The pusher motor's speed controller sits in a drone's rising belly, with its body inside and its fins in the wind. Your part carries it and closes the gap around it.

Seat datum: a plane through y 196, z 271 (y aft from the wing's leading edge, z up from the ground), rising aft at 36°.
- Controller: body 36 × 48 and 12 deep, inward of the plane; plate 54 × 54 × 2 lying on the plane; fins 8 high outside. The 48 runs fore and aft. Four M3 screws sit 22.5 to each side and 18 fore and aft of the centre. Mass 70 g.
- The pod's thin shell is cut off along this plane for 68 mm. Use the shared surface for its inside.
- Frames stand in front, rear face y 164, and behind, front face y 230.

Landing shock is 5 g. Outside is airflow at 20 m/s, from −10 to 40 °C. 40 pieces a year.

The load is small: 0.07 kg at 5 g is 3.4 N. What matters is a flat seat within a curved, slanting hole, so the piece is printed from PA12 powder.

A plate 2.5 mm thick lies in the seat plane and closes the cut. Its window is 36.6 by 48.6 mm, which leaves 0.3 mm round the controller's body. The controller's own plate covers that gap and bears on the frame.

Along the edges a thin skirt, about 1.3 mm, follows the inside of the shell up to 10 mm deep. It gives the adhesive a lap, where the cut edge alone would give only the shell's thickness. Fore and aft the piece ends 0.1 mm from the two frames.

Four bosses, 8 mm across and 7 deep, hold threaded inserts, so the controller can be unscrewed from outside.

The model, in FreeCAD:

```python
"""Controller frame."""

import math
import FreeCAD as App
import Part
from FreeCAD import Vector

SIDES = (1, -1)
BOND = 0.08
GLUE = 0.19
THICK_PLY = 4
PLAY = 0.3
POD = [(-395, 1.5, 283.5, 286.5, 285, 2, 2), (-385, 13, 276, 295, 285, 2.3, 2.1), (-365, 30.5, 263, 311, 286, 2.9, 2.3), (-345, 44.5, 252, 325, 288, 3.4, 2.5),
       (-324, 55.5, 243, 337, 290, 3.8, 2.7), (-303, 62.5, 236, 346, 292, 4, 2.9), (-260, 70, 228, 360, 296, 3.8, 3.1), (-190, 73, 222, 373, 299, 3.5, 3.2),
       (-100, 75, 221, 382, 301, 3.4, 3.2), (-10, 75.5, 221, 388, 303, 3.4, 3.2), (50, 71, 221, 399, 306, 3.6, 3.2), (110, 65, 223, 403, 312, 3.7, 3.2),
       (160, 56, 238, 403, 323, 3.7, 3.1), (222, 45, 283, 398, 344, 3.6, 2.8), (262, 36, 314, 385, 356, 3, 2.3), (285, 31.5, 327, 375, 358, 2.5, 2.1), (310, 28, 335, 368, 359, 2.3, 2)]
POD_RINGS, POD_DRAFT = 64, 2
POD_WALL = 1.5
LINER = 1.2
FRAMES = dict(nose=-300, hatch=-4, main=94, leg=160, rear=230)  # front faces
COOLER_AT, COOLER_SLOPE, COOLER_CUT = (196, 271), 36, 68  # the controller's seat in the upswept belly
PUSHER_ESC = (36, 48, 12)
COOLER_SCREWS = [(a * 22.5, b * 18) for a in SIDES for b in SIDES]


def sin(a):
    return math.sin(math.radians(a))


def cos(a):
    return math.cos(math.radians(a))


def tan(a):
    return math.tan(math.radians(a))


def block(x0, x1, y0, y1, z0, z1):
    return Part.makeBox(x1 - x0, y1 - y0, z1 - z0, Vector(x0, y0, z0))


def pod_row(y):
    """The row at y, on curves that pass through the given rows and never overshoot them."""
    k = min(max(sum(row[0] <= y for row in POD) - 1, 0), len(POD) - 2)
    rate = lambda j, i: (POD[j + 1][i] - POD[j][i]) / (POD[j + 1][0] - POD[j][0])

    def slope(j, i):
        p, q = rate(max(j - 1, 0), i), rate(min(j, len(POD) - 2), i)
        return 2 * p * q / (p + q) if p * q > 0 else 0

    step = POD[k + 1][0] - POD[k][0]
    t = (y - POD[k][0]) / step
    return [(1 + 2 * t) * (1 - t) ** 2 * POD[k][i] + t * (1 - t) ** 2 * step * slope(k, i) + t * t * (3 - 2 * t) * POD[k + 1][i] + t * t * (t - 1) * step * slope(k + 1, i) for i in range(1, 7)]


def pod_point(y, angle):
    half, keel, crown, widest, above, below = pod_row(y)
    high, power = (crown - widest, above) if sin(angle) > 0 else (widest - keel, below)
    reach = (abs(cos(angle)) ** power + abs(sin(angle)) ** power) ** (-1 / power)
    x = half * reach * cos(angle)
    return Vector(x, y, widest + (high - abs(x) * tan(POD_DRAFT)) * reach * sin(angle))


def pod_ring(y, inset):
    """Points round the pod at y, from the keel, inset square to the skin."""
    points = []
    for angle in range(-90, 270, 10):
        here, round_it = pod_point(y, angle), pod_point(y, angle + 0.5) - pod_point(y, angle - 0.5)
        out = Vector(round_it.z, 0, -round_it.x).normalize()
        flare = (pod_point(y + 2, angle) - pod_point(y - 2, angle)).dot(out) / 4
        points.append(here - out * (inset * math.hypot(1, flare)))
    return points


def ring_wire(points):
    """A cubic spline through the points, evenly knotted and level at the keel, with its ends at the crown."""
    across = Vector((points[1] - points[-1]).x / 2, 0, 0)
    first, last = points[0] + across * (1 / 3), points[0] - across * (1 / 3)

    # the inner poles solve a tridiagonal system
    poles = [p * 6 for p in points[1:]]
    poles[0] = poles[0] - first * 1.5
    poles[-1] = poles[-1] - last * 1.5
    pivots = [3.5] + [4.0] * (len(poles) - 2) + [3.5]
    for i in range(1, len(poles)):
        pivots[i] -= 1 / pivots[i - 1]
        poles[i] = poles[i] - poles[i - 1] * (1 / pivots[i - 1])
    poles[-1] = poles[-1] * (1 / pivots[-1])
    for i in reversed(range(len(poles) - 1)):
        poles[i] = (poles[i] - poles[i + 1]) * (1 / pivots[i])

    count = len(points)
    crown = count // 2
    knots = [float(k) for k in range(count + 1)]
    rising = Part.BSplineCurve()
    rising.buildFromPolesMultsKnots(
        [points[0], first] + poles + [last, points[0]],
        [4] + [1] * (count - 1) + [4],
        knots,
        False,
        3,
    )
    falling = rising.copy()
    rising.segment(knots[0], knots[crown])
    falling.segment(knots[crown], knots[-1])

    # down one flank, through the keel and up the other
    curve = Part.BSplineCurve()
    curve.buildFromPolesMultsKnots(
        falling.getPoles()[:-1] + rising.getPoles()[1:],
        [4] + [1] * (count - crown - 1) + [2] + [1] * (crown - 1) + [4],
        knots,
        False,
        3,
    )
    return Part.Wire([curve.toShape()])


def pod_stations():
    """Places at even steps along the skin, so that the loft runs fair."""
    ys, angles = range(POD[0][0], POD[-1][0] + 1, 3), range(-75, 90, 30)
    run = [0]
    for a, b in zip(ys, ys[1:]):
        run.append(run[-1] + sum((pod_point(b, angle) - pod_point(a, angle)).Length for angle in angles))
    stations = []
    for k in range(POD_RINGS):
        s = run[-1] * k / POD_RINGS
        i = sum(r <= s for r in run) - 1
        stations.append(ys[i] + 3 * (s - run[i]) / (run[i + 1] - run[i]))
    return stations + [ys[-1]]


def pod_body(inset):
    """The pod, inset deeper than the wall; it begins behind the point of the nose."""
    return Part.makeLoft([ring_wire(pod_ring(y, inset)) for y in pod_stations()[3:]], True, False, False, 8)


LINED = POD_WALL + GLUE
COOLER_SEAT = App.Placement(
    Vector(0, *COOLER_AT),
    App.Rotation(Vector(1, 0, 0), COOLER_SLOPE) * App.Rotation(Vector(0, 1, 0), 180),
)  # z points out of the belly, y aft along it


def on_seat(shape):
    return shape.transformed(COOLER_SEAT.toMatrix())


def cooler_cut():
    cut = block(-60, 60, -COOLER_CUT / 2, COOLER_CUT / 2, 0, 40)
    return on_seat(cut.makeFillet(6.5, [e for e in cut.Edges if abs(e.Length - 120) < 0.01]))


def screw_post(x, y):
    """A post that runs out through the belly, with its seam turned away from the flank."""
    post = Part.makeCylinder(4, 19, Vector(x, y, -7))
    return on_seat(post.rotated(Vector(x, y, 0), Vector(0, 0, 1), 90))


posts = [screw_post(x, y) for x, y in COOLER_SCREWS]

# the outside; the cooler's opening trims the posts flush
seat = pod_body(LINED - BOND).common(block(-60, 60, FRAMES["leg"] + THICK_PLY + 0.1, FRAMES["rear"] - 0.1, 200, 340))
seat = seat.cut(on_seat(block(-60, 60, -90, 90, -120, -10)))
for post in posts:
    seat = seat.fuse(post)
seat = seat.cut(cooler_cut())

# the hollow inside, round the posts
hollow = pod_body(LINED + LINER).common(on_seat(block(-60, 60, -60, 60, -11, -2.5)))
for post in posts:
    hollow = hollow.cut(post)
seat = seat.cut(hollow)

for x, y in COOLER_SCREWS:
    seat = seat.cut(on_seat(Part.makeCylinder(2, 9, Vector(x, y, -8))))
esc_x, esc_y = PUSHER_ESC[0] / 2 + PLAY, PUSHER_ESC[1] / 2 + PLAY
seat = seat.cut(on_seat(block(-esc_x, esc_x, -esc_y, esc_y, -5, 5)))

result = seat.removeSplitter()
Part.show(result)
```
